This is the floor of a six-rotor drone's hub: with a second plate 34 mm above it, it holds six arms that each lift 39 N at 276 mm from the centre, carries 49 N of cargo below, and lies close to unfused battery leads. From the centre (x left, y aft), M3 posts stand in fours, 26 mm radially by 31 mm across, 101 mm out at every 60° from x; other screws are M3 on a central 30.5 mm square, M2 on 20 mm squares at y = ±56 (the rear module blows air out behind it), M2.5 at (±28.5, ±61) and (±39, ±55), and 2.2 mm tapping screws 99 mm out at 150°, 7 mm either side. Uprights 2.5 mm thick have tabs at x = ±10.8, y = −103 to −109, and x = ±22 to ±32, y = 110 to 112.5, with M2 screws at (±10.8, −115) and (0, 111.25); 2,000 a year.

An arm at full thrust loads its outer pair of posts with 39 × 188 / 26 = 282 N and its inner pair with 243 N the other way, shared with the plate above. The floor must be strong, light and unable to short the battery leads, so it is 1.5 mm G10 glass laminate, milled from sheet in one set-up.

The edge runs 118 mm out at each arm, which leaves 2.4 mm of laminate outside the outer post holes. A triangular window between each set of posts saves mass.

The tab slots are 2.75 mm wide for 2.5 mm uprights. They run on 0.6 mm past each end of a tab, because the cutter leaves a 0.8 mm radius in the corners. Two openings between y = 74 and 95 let out the rear module's air. Screw holes are plain clearance holes: 3.2 mm for M3, 2.7 for M2.5, 2.2 for M2 and 2.4 for the tapping screws.

The part in FreeCAD (millimetres):

```python
"""Bottom plate."""

import math
import FreeCAD as App
import Part
from FreeCAD import Vector

BEARINGS = [60 * k for k in range(6)]  # of the arms, anticlockwise from the left one
BOTTOM_T = 1.5
UPRIGHT_T = 2.5
CLAMP_R = 101
M2_CLEAR, M25_CLEAR, M3_CLEAR = 2.2, 2.7, 3.2
ST22_CLEAR = 2.4
LOBE_R, LOBE_W = 118, 19  # the plate's edge over a clamp, and half its width
BAY_CORNER = (101, 32)  # where the edge turns in between two side lobes
END_Y, END_W = 123, 26  # nose and tail, and half their width
CUT_R, FINE_R = 1.3, 0.8  # inside corners left by the two cutters
TRIANGLE = [(93.5, -14), (114, 0), (93.5, 14)]
STRAP_SLOTS = [[(26, 12), (26, 50), (21, 43), (21, 19)], [(78, 12), (84.5, 19), (84.5, 42), (78, 51)]]
CENTRE_SLOT_X, CENTRE_SLOT = 6, (34, 4)
MODULE_Y, MODULE_PITCH = 56, 20  # two patterns for 20 x 20 modules
MODULE_WINDOW = [(2.5, -13), (13.5, -3), (13.5, 3), (2.5, 13)]
SPARE_HOLES = [(28.5, 61), (39, 55)]
WIDE_CHEEK_AT, WIDE_CHEEK_SLOT = (16, -108.5), (13, 2)  # spare slots for the cheeks of a thermal camera
TIE_SLOT_Y, TIE_SLOT = 102, (9, 3)
BELLY_VENT = [(3, 74), (24, 74), (20, 95), (3, 95)]  # two in the bottom plate let the transmitter's air out
STACK_PITCH = 30.5
TAB_PLAY = 0.25
TAB_RUN_ON = 0.6
POST_PITCH = (26, 31)
CHEEK_X = 9.55
CHEEK_TAB = (103, 109)
CHEEK_SCREW = 115
PANEL_Y = 110
PANEL_TAB = (22, 32)
RADIO_BEARING = 150
HOLDER_R = 99
HOLDER_SCREWS = 14


def turned(point, angle):
    c, s = math.cos(math.radians(angle)), math.sin(math.radians(angle))
    return (point[0] * c - point[1] * s, point[0] * s + point[1] * c)


def four(x, y):
    return [(x, y), (-x, y), (-x, -y), (x, -y)]


def left_and_right(half):
    """A closed outline from its half at +x."""
    return half + [(-x, y) for x, y in half[::-1]]


def rounded(points, radius):
    """A polygon with round corners, whichever way its points run."""
    corners = [Vector(x, y, 0) for x, y in points]
    arcs = []
    for before, corner, after in zip(corners[-1:] + corners[:-1], corners, corners[1:] + corners[:1]):
        u = (before - corner).normalize()
        v = (after - corner).normalize()
        half_angle = u.getAngle(v) / 2
        setback = radius / math.tan(half_angle)
        middle = corner + (u + v).normalize() * (radius / math.sin(half_angle) - radius)
        arcs.append((corner + u * setback, middle, corner + v * setback))
    edges = []
    for arc, following in zip(arcs, arcs[1:] + arcs[:1]):
        edges.append(Part.Arc(*arc).toShape())
        edges.append(Part.LineSegment(arc[2], following[0]).toShape())
    return Part.Face(Part.Wire(edges))


POSTS = [turned((CLAMP_R + x, y), a) for a in BEARINGS for x, y in four(POST_PITCH[0] / 2, POST_PITCH[1] / 2)]
STACK = four(STACK_PITCH / 2, STACK_PITCH / 2)
MODULES = [(x, side * MODULE_Y + y) for side in (1, -1) for x, y in four(MODULE_PITCH / 2, MODULE_PITCH / 2)]
SPARES = [p for x, y in SPARE_HOLES for p in four(x, y)]
UPRIGHT_SCREWS = [(side * (CHEEK_X + UPRIGHT_T / 2), -CHEEK_SCREW) for side in (1, -1)] + [(0, PANEL_Y + UPRIGHT_T / 2)]
HOLDER_HOLES = [turned((HOLDER_R, side * HOLDER_SCREWS / 2), RADIO_BEARING) for side in (1, -1)]


def plate_outline():
    x, y = BAY_CORNER
    quarter = [(LOBE_R, LOBE_W), (x, y), turned((x, -y), 60), turned((LOBE_R, -LOBE_W), 60), turned((LOBE_R, LOBE_W), 60), (END_W, END_Y)]
    return rounded(left_and_right([(x, -y) for x, y in quarter[::-1]] + quarter), 3)


def plate_windows():
    """Windows and slots that both plates have."""
    faces = [rounded([turned(p, a) for p in TRIANGLE], CUT_R) for a in BEARINGS]
    faces += [rounded([(sx * x, sy * y) for x, y in slot], CUT_R) for slot in STRAP_SLOTS for sx, sy in four(1, 1)]
    faces += [rounded([(sx * x, sy * MODULE_Y + y) for x, y in MODULE_WINDOW], CUT_R) for sx, sy in four(1, 1)[:2] + four(1, 1)[2:]]
    for side in (1, -1):
        centre_slot = rounded(four(CENTRE_SLOT[1] / 2, CENTRE_SLOT[0] / 2), CUT_R)
        faces.append(centre_slot.translated(Vector(side * CENTRE_SLOT_X, 0, 0)))
        cheek_slot = rounded(four(WIDE_CHEEK_SLOT[1] / 2, WIDE_CHEEK_SLOT[0] / 2), FINE_R)
        faces.append(cheek_slot.translated(Vector(side * WIDE_CHEEK_AT[0], WIDE_CHEEK_AT[1], 0)))
    tie_slot = rounded(four(TIE_SLOT[0] / 2, TIE_SLOT[1] / 2), CUT_R)
    return faces + [tie_slot.translated(Vector(0, TIE_SLOT_Y, 0))]


def tab_slots(play):
    """For the tabs of the cheeks and the tail panel; each runs on past its tab to clear the corner's radius."""
    across, faces = (UPRIGHT_T + play) / 2, []
    for side in (1, -1):
        cheek_slot = rounded(four(across, (CHEEK_TAB[1] - CHEEK_TAB[0]) / 2 + TAB_RUN_ON), FINE_R)
        faces.append(cheek_slot.translated(Vector(side * (CHEEK_X + UPRIGHT_T / 2), -sum(CHEEK_TAB) / 2, 0)))
        panel_slot = rounded(four((PANEL_TAB[1] - PANEL_TAB[0]) / 2 + TAB_RUN_ON, across), FINE_R)
        faces.append(panel_slot.translated(Vector(side * sum(PANEL_TAB) / 2, PANEL_Y + UPRIGHT_T / 2, 0)))
    return faces


def holes(points, diameter):
    return [Part.makeCylinder(diameter / 2, BOTTOM_T, Vector(x, y, 0)) for x, y in points]


# Its middle repeats the top plate's; the spare holes take the cargo box
plate = plate_outline().extrude(Vector(0, 0, BOTTOM_T))
windows = plate_windows() + tab_slots(TAB_PLAY)
windows += [rounded([(side * x, y) for x, y in BELLY_VENT], 3) for side in (1, -1)]
cuts = [face.extrude(Vector(0, 0, BOTTOM_T)) for face in windows]
cuts += holes(POSTS + STACK, M3_CLEAR)
cuts += holes(MODULES + UPRIGHT_SCREWS, M2_CLEAR)
cuts += holes(HOLDER_HOLES, ST22_CLEAR)
cuts += holes(SPARES, M25_CLEAR)

result = plate.cut(cuts)
Part.show(result)
```
